- Passes a motor's torque to the sun gear of a reducer and lets the motor be taken off.
- Datum: the end that receives the motor; distances run toward the gear.
- Motor shaft: plain, 11 h6, reaching in to 26.5.
- Clamp collar: 15 mm bore, 11 mm wide, one M4 bolt. The bolt must stay at 8 even when slack, under an access hole.
- Ball bearing 17 x 35 x 10 at 20.5 to 30.5, fixed in its housing.
- Seal lip on 17 mm, between 32 and 39.
- Sun gear: 6 mm shank, 11 mm long, pressed in; its shoulder stops at 39.5.
- Free diameter beside the bearing: 28 mm.
- 1.26 N m peak, reversing, at 3,000 rpm; 20,000 a year.

Everything here is round and must run true, so the shaft is turned from 42CrMo4, then hardened and ground where bearing and seal run.

The motor end is a sleeve with a 2 mm wall. A 1 mm slit right across it makes two halves that the collar can close on the motor shaft. The slit is 16.5 mm long, 3 mm past the collar, so the halves bend beyond the clamped length.

A step to 16.5 mm stops the collar on one side and a circlip on the other. This keeps the slack bolt under its hole.

The 11 mm bore ends at 27.5, leaving 1 mm beyond the motor shaft, which therefore never pushes on the sun. From there a 6 mm hole takes the sun's shank.

A 21 mm collar and a second circlip fix the bearing. The seal runs on the same 17 mm diameter, ground in one pass.

The model, in FreeCAD:

```python
"""Input shaft. A circlip on the collet keeps the slack collar against its shoulder, under the access hole."""

import math
import FreeCAD as App
import Part
from FreeCAD import Vector

SEAT = 0.01
SLIP = 0.02  # a spigot's or shaft's play in its H7 bore
LEAD = 0.5  # lead-in chamfers
BREAK = 0.3  # lead-in chamfers of small pieces
INPUT_BEARING = (17, 35, 10)
COLLET_CLIP = (15, 14.3, 1.0)
INPUT_SHAFT_CLIP = (17, 16.2, 1.0)
CLIP_PLAY = 0.1
MOTOR_SHAFT_D = 11
SUN_SHANK_D = 6
CLAMP_AT = 11.5
INPUT_BEARING_AT = 24
INPUT_BEARING_END = INPUT_BEARING_AT + INPUT_BEARING[2]
INPUT_AT, INPUT_END, COLLET_D, COLLET_NECK_D, INPUT_COLLAR = 3.5, 43, 15, 16.5, (21, 3)
COLLET_DEPTH, SLIT_W, SLIT_L = 27.5, 1, 16.5
CLAMP_W = 11


def chamfered(profile):
    """A turned profile (diameter, z, chamfer) as points (diameter, z); its two ends lie on faces."""
    points = []
    for k, (d, z, *chamfer) in enumerate(profile):
        if not chamfer:
            points.append((d, z))
            continue
        for d2, z2, *_ in (profile[k - 1], profile[(k + 1) % len(profile)]):
            share = chamfer[0] / math.hypot((d2 - d) / 2, z2 - z)
            points.append((d + (d2 - d) * share, z + (z2 - z) * share))
    return points


def half_section(profile):
    """The face that a closed turned profile encloses, ready to revolve about z."""
    points = [Vector(d / 2, 0, z) for d, z in chamfered(profile)]
    return Part.Face(Part.makePolygon(points + points[:1]))


def turned(profile):
    return half_section(profile).revolve(Vector(0, 0, 0), Vector(0, 0, 1), 360)


def annulus(inner, outer, start, end):
    return turned([(inner, start), (outer, start), (outer, end), (inner, end)])


INPUT_L, COLLET_L = INPUT_END - INPUT_AT, CLAMP_AT + CLAMP_W / 2 - INPUT_AT
INPUT_SEAT = INPUT_BEARING_AT - INPUT_AT
INPUT_SHAFT = [(0, 0), (COLLET_D - SLIP, 0, LEAD), (COLLET_D - SLIP, COLLET_L), (COLLET_NECK_D, COLLET_L),
               (COLLET_NECK_D, INPUT_SEAT - INPUT_COLLAR[1]), (INPUT_COLLAR[0], INPUT_SEAT - INPUT_COLLAR[1], BREAK),
               (INPUT_COLLAR[0], INPUT_SEAT, BREAK), (INPUT_BEARING[0] + SEAT, INPUT_SEAT), (INPUT_BEARING[0] + SEAT, INPUT_L, LEAD),
               (0, INPUT_L)]
INPUT_BORE = [(0, 0), (MOTOR_SHAFT_D + 2 * LEAD, 0), (MOTOR_SHAFT_D, LEAD), (MOTOR_SHAFT_D, COLLET_DEPTH),
              (SUN_SHANK_D, COLLET_DEPTH), (SUN_SHANK_D, INPUT_L - BREAK), (SUN_SHANK_D + 2 * BREAK, INPUT_L), (0, INPUT_L)]
INPUT_GROOVE = (INPUT_SHAFT_CLIP[1], INPUT_BEARING_END - INPUT_AT, INPUT_SHAFT_CLIP[2] + CLIP_PLAY)
COLLET_GROOVE = (COLLET_CLIP[1], COLLET_L - CLAMP_W - COLLET_CLIP[2] - CLIP_PLAY, COLLET_CLIP[2] + CLIP_PLAY)

shaft = turned(INPUT_SHAFT).cut(turned(INPUT_BORE))
for d, start, width in (INPUT_GROOVE, COLLET_GROOVE):
    shaft = shaft.cut(annulus(d, INPUT_COLLAR[0], start, start + width))
slit = Part.makeBox(INPUT_COLLAR[0], SLIT_W, SLIT_L, Vector(-INPUT_COLLAR[0] / 2, -SLIT_W / 2, 0))
shaft = shaft.cut(slit)

result = shaft.removeSplitter()
Part.show(result)
```
